People work beside a lift unit, and a crank turns just inside its left face. This part closes that side between two posts and stiffens them against leaning. Heights are from the lower pair of fixing screws.

- The posts are 240 mm apart. M8 screws come through them towards each other at heights 0 and 175 mm, and reach 17 mm into the gap.
- The screws' axis is the middle of the posts. On the inside, the crank pin's head sweeps past 14.5 mm from that axis. On the outside, a sliding shutter passes 13.5 mm from it.
- The crank pin's head sweeps down to 47 mm below the lower screws, and the crank's web to 72 mm below. The side must be closed from the base rail, 363 mm below those screws, up to 137 mm above them, where a sheet wall takes over. A moving bracket comes down to 218 mm.
- The tower's top can be pushed from front to back with 0.5 kN.
- Keep it light: the whole unit has a mass limit.

The end screws need real thread depth in the part's edges, which sheet cannot give. So it is a plate, 20 mm thick, in 6061-T6. That leaves 6 mm of metal on each side of the M8 threads, 4.5 mm to the crank pin and 3.5 mm to the shutter.

It fits the 240 mm between the posts exactly, so the four screws clamp it as a brace. It is 210 mm high, from 18 mm below the lower screws to 192 mm above them, and overlaps the wall.

Below, the plate alone leaves the side open for 345 mm down to the base rail. A hand can reach the crank there, and the pin's head shears past the plate's lower edge. Carried on down with the same pockets, the plate would gain 2.4 kg and cover the floor anchor in the rail. So the sheet wall's designer is asked for a second fixed sheet, in 1.5 mm aluminium, screwed to the outer faces of both posts. It is 316 mm wide and 355 mm high, and laps 10 mm over the base rail. Its top edge, 236 mm wide there to pass between the posts, turns in 25 mm under the plate. That edge stays 11 mm clear of the crank pin's head, and 29 mm below the shutter at its lowest, so that no finger is crushed between them. The sheet adds about 0.5 kg to the unit, and the plate's flat lower edge suits it. The crank must not run until the sheet is on.

Solid, it would weigh about 2.5 kg. Forty pockets, 20 × 33 mm and 17 mm deep, bring it down to 1.4 kg and leave a closed 3 mm skin with ribs of 3 and 3.5 mm. Their 6.5 mm corners suit an ordinary cutter. The pockets stop 29.5 mm from each end, clear of the threads, which are 20 mm deep. The top edge has a shallow notch between two ears. It is anodised black.

The model, in build123d:

```python
"""Bulkhead, lying on its outer face. y runs up from its lower edge, so the lower screws, height 0 in the brief, are at y = 18."""

from build123d import *

X, Y, Z = Vector(1, 0, 0), Vector(0, 1, 0), Vector(0, 0, 1)
TAP_DRILL = {3: 2.5, 4: 3.3, 5: 4.2, 6: 5, 8: 6.8, 10: 8.5}
TAP_ROOM = 4
P = 40
LENGTH = 590
TOWER_Y = 270
TOWER_D = LENGTH - TOWER_Y
BULK_T, BULK_Z, BULK_NOTCH, BULK_EAR, BULK_SCREWS, BULK_THREAD = 20, (385, 595), 20, 30, (403, 578), 20
BULK_L, BULK_H = TOWER_D - 2 * P, BULK_Z[1] - BULK_Z[0]
CELL, CELL_PITCH, CELLS, CELL_DEPTH, CELL_R = (20, 33), (23, 36.5), (8, 5), 17, 6.5


def seat(at, axis=Z, across=None):
    """A place whose z points along axis and whose x points along across."""
    return Location(Plane(Vector(at), x_dir=across or (Y if abs(axis.X) > 0.5 else X), z_dir=axis))


def tapped(d, depth):
    """A blind thread from z = 0 down, with its deeper core hole."""
    core, floor = TAP_DRILL[d] / 2, -depth - TAP_ROOM
    with BuildPart(mode=Mode.PRIVATE) as hole:
        with BuildSketch(Plane.XZ):
            Polygon((0, 0), (0, floor - 0.6 * core), (core, floor), (core, -depth), (d / 2, -depth), (d / 2, 0), align=None)
        revolve(axis=Axis.Z)
    return hole.part


def cut(tool, places):
    """Takes the tool out of the part that is being built, at each place."""
    add([place * tool for place in places], mode=Mode.SUBTRACT)


CELL_MIDDLE = (BULK_H - BULK_NOTCH) / 2

with BuildPart() as bulkhead:
    with BuildSketch():
        Rectangle(BULK_L, BULK_H, align=(Align.CENTER, Align.MIN))
        with Locations((0, BULK_H)):
            RectangleRounded(BULK_L - 2 * BULK_EAR, 2 * BULK_NOTCH, 9, mode=Mode.SUBTRACT)
    extrude(amount=BULK_T)
    with BuildSketch(Plane.XY.offset(BULK_T)):
        with Locations((0, CELL_MIDDLE)), GridLocations(*CELL_PITCH, *CELLS):
            RectangleRounded(*CELL, CELL_R)
    extrude(amount=-CELL_DEPTH, mode=Mode.SUBTRACT)
    cut(tapped(8, BULK_THREAD), [seat((s * BULK_L / 2, z - BULK_Z[0], BULK_T / 2), X * s) for s in (-1, 1) for z in BULK_SCREWS])

result = bulkhead.part
```
